Two push rods tilt a running robot's foot by pulling on a crossbar behind its ankle. Design that bar. Measured sideways from the foot's middle, the foot's heel block reaches 17 mm each way and has a 12 mm bore right through. The rods' ball joints are centred 47.5 mm out on each side; each ball is 20 mm wide with a 6 mm hole. Each rod brings up to 710 N, in the same or in opposite directions, many thousands of times per race. The place is wet and dusty. We build 50 robots a year with two of these each.

The bar is round and works in bending, so it is turned from a strong bar: stainless steel 17-4PH, aged to H1025 and left bare. It is 75 mm long, and its ends meet the balls at 37.5 mm. Each end has an M6 thread 12 mm deep for the screw through the ball.

Only the middle 34 mm is a press fit, at 12.03 mm. The ends are 11.6 mm, so the bar slides in freely until the fit begins. A 15 mm collar on one side stops it in the centre, with a cone behind it that eases the step.

The plain stress is highest just outside the block, where the bar thins to 11.6 mm, 28.5 mm from the ball: 710 x 28.5 / 153 = 132 MPa. The threads end outside that section, so it is solid.

Fatigue decides the material. At the block's face the bar bears 710 x 30.5 / 171 = 127 MPa, to and fro; 7075 stands about 160 MPa in long service, and the rubbing edge of a press fit halves that to about 80, so it would crack there. 17-4PH stands about 500 MPa plain and 200 at such an edge, 1.6 times the load. It makes each bar about 40 g heavier than 7075 would. The block is aluminium, which corrodes against wet stainless steel, so the bar is pressed in with retaining compound that keeps the water out of the fit.

CAD program (build123d, mm):

```python
"""Heel bar, of bare stainless steel 17-4PH H1025. It lies along Z here, with z = 0 in the foot's middle and the collar toward +Z."""

from dataclasses import dataclass
from build123d import *

PRESS = 0.03
PITCH = {2: 0.4, 2.5: 0.45, 3: 0.5, 4: 0.7, 5: 0.8, 6: 1, 8: 1.25}
CUT = Mode.SUBTRACT
HANGING = (Align.CENTER, Align.CENTER, Align.MAX)


def figure(points, r=0):
    """A polygon with its corners rounded."""
    if sum(a[0] * b[1] - a[1] * b[0] for a, b in zip(points, points[1:] + points[:1])) < 0:
        points = points[::-1]
    with BuildSketch() as s:
        Polygon(*points, align=None)
        if r:
            fillet(s.vertices(), r)
    return s.sketch


def half_section(points):
    """A lathe profile of (diameter, z); a third number chamfers that corner."""
    corners, out = [Vector(p[0] / 2, p[1]) for p in points], []
    for k, (p, c) in enumerate(zip(points, corners)):
        out += [c + (n - c).normalized() * p[2] for n in (corners[k - 1], corners[(k + 1) % len(points)])] if len(p) > 2 else [c]
    return Plane.XZ * figure([(p.X, p.Y) for p in out])


def turned(*points, mode=Mode.ADD):
    return revolve(half_section(points), Axis.Z, mode=mode)


def seats(way, level, points):
    """Places on a face that looks along way ("+x" to "-z"), each with its Z out of the face."""
    sign, k = int(way[0] + "1"), "xyz".index(way[1])
    normal = [sign * (i == k) for i in range(3)]
    return [Plane((*p[:k], level, *p[k:]), (0, 0, 1) if k == 0 else (1, 0, 0), normal).location for p in points]


def seat(way, level, point=(0, 0), clock=0):
    return seats(way, level, [point])[0] * Rot(0, 0, clock)


def holes(places, d, depth):
    with Locations(*places):
        Cylinder(d / 2, depth, align=HANGING, mode=CUT)


def tapped(places, size, depth, through=False):
    """A blind thread is drilled three pitches deeper."""
    holes(places, size, depth)
    if not through:
        holes(places, size - PITCH[size], depth + 3 * PITCH[size])


BEARINGS = {  # bore, over the inner ring, outside, width
    "6801": (12, 14.9, 21, 5), "6802": (15, 17.9, 24, 5), "6803": (17, 19.9, 26, 5), "6804": (20, 23.8, 32, 7), "6001": (12, 17.2, 28, 8),
    "CRBS808": (80, 87, 96, 8), "CRBS608": (60, 67, 76, 8), "CRBT405": (40, 44.5, 51, 5),
}


@dataclass(frozen=True)
class Drive:
    """Diameters, and depths behind the output face."""
    size: str
    d: float
    length: float
    flange: float
    pilot: float
    face: float  # front of the mounting flange
    back: float  # its rear
    bolt: float
    bolt_length: float
    bolts: int
    bolt_circle: float
    dowel_angles: tuple  # two dowels on the bolt circle take the torque into the link
    out_screw: float
    out_angles: tuple
    out_circle: float
    pin: float
    clamp: tuple  # the screws that draw flange and carrier together across the output bearing's inner ring
    clamp_circle: float
    clamp_angles: tuple
    keeper: tuple  # the retainer's own screws
    seal: tuple
    nose: float  # front of the output bearing
    bearing: str
    gear_d: float
    gear_length: float
    ring_pitch: float
    stages: tuple
    wall: float  # the bearing plate, and the winding heads
    rotor_bearing: str
    sun_seat: float
    stator: float
    stack: float
    rotor: tuple
    sleeve: float
    lead: float
    board_gap: float  # behind the winding heads
    cover_floor: float
    grams: tuple  # stator, rotor, gear ring, carrier, sun, output bearing
    gears: str

    split = property(lambda s: s.nose + 1)
    gear_front = property(lambda s: s.nose + BEARINGS[s.bearing][3])
    gear_rear = property(lambda s: s.gear_front + 0.5 + s.gear_length)
    core = property(lambda s: s.gear_rear + 2 * s.wall + 0.5)
    motor_rear = property(lambda s: s.core + s.stack + s.wall)
    board = property(lambda s: s.motor_rear + s.board_gap)
    rotor_shoulder = property(lambda s: s.gear_rear + 2 * BEARINGS[s.rotor_bearing][3] + BEARING_GAP)
    rotor_disc = property(lambda s: s.board - READING_GAP - CODE_DISC_T)
    rotor_seat = property(lambda s: BEARINGS[s.rotor_bearing][1] - 0.4)
    joint = property(lambda s: s.board + 3)
    recess = property(lambda s: s.d - 1.8)
    cover_circle = property(lambda s: s.d - 5.2)
    cover_seat = property(lambda s: s.board + 4)
    lead_circle = property(lambda s: s.stator - 7)
    bolt_angles = property(lambda s: [(k + 0.5) * 360 / s.bolts for k in range(s.bolts)])
    dowel = property(lambda s: (s.bolt, s.bolt_length - 2))
    dowel_in = property(lambda s: s.dowel[1] - s.back + s.face + 0.5)
    ratio = property(lambda s: s.stages[0] * s.stages[1])


SMALL = Drive("Small", d=58, length=50, flange=70, pilot=52, face=2, back=8.5, bolt=2.5, bolt_length=12, bolts=4, bolt_circle=64, dowel_angles=(90, 270),
              out_screw=4, out_angles=(0, 120, 240), out_circle=28, pin=3, clamp=(3, 10), clamp_circle=31, clamp_angles=(30, 150, 270),
              keeper=(2, 4), seal=(43, 49, 2.5), nose=5, bearing="CRBT405", gear_d=49, gear_length=12, ring_pitch=45, stages=(4, 5), wall=2, rotor_bearing="6801", sun_seat=10.5,
              stator=48, stack=12, rotor=(29, 35), sleeve=8, lead=1.2, board_gap=2.5, cover_floor=1.3, grams=(82, 40, 27, 63, 3, 27), gears="Small")
BEARING_GAP = 1
CODE_DISC_T = 1.5
READING_GAP = 1.3
SHIN_HALF = 19
ANKLE_CRANK_T = 10
BALL_WIDTH = 20
ROD_Y = SHIN_HALF + SMALL.back + ANKLE_CRANK_T + BALL_WIDTH / 2
TOWER_R = 17
HEEL_BAR = 12

half, land = ROD_Y - BALL_WIDTH / 2, HEEL_BAR + PRESS
with BuildPart() as p:
    turned((0, -half), (HEEL_BAR - 0.4, -half, 0.5), (HEEL_BAR - 0.4, -TOWER_R - 2), (land, -TOWER_R), (land, TOWER_R),
           (HEEL_BAR + 3, TOWER_R), (HEEL_BAR + 3, TOWER_R + 2), (HEEL_BAR - 0.4, TOWER_R + 4), (HEEL_BAR - 0.4, half, 0.5), (0, half))
    tapped([seat("+z", half), seat("-z", -half)], 6, 12)

result = p.part
```
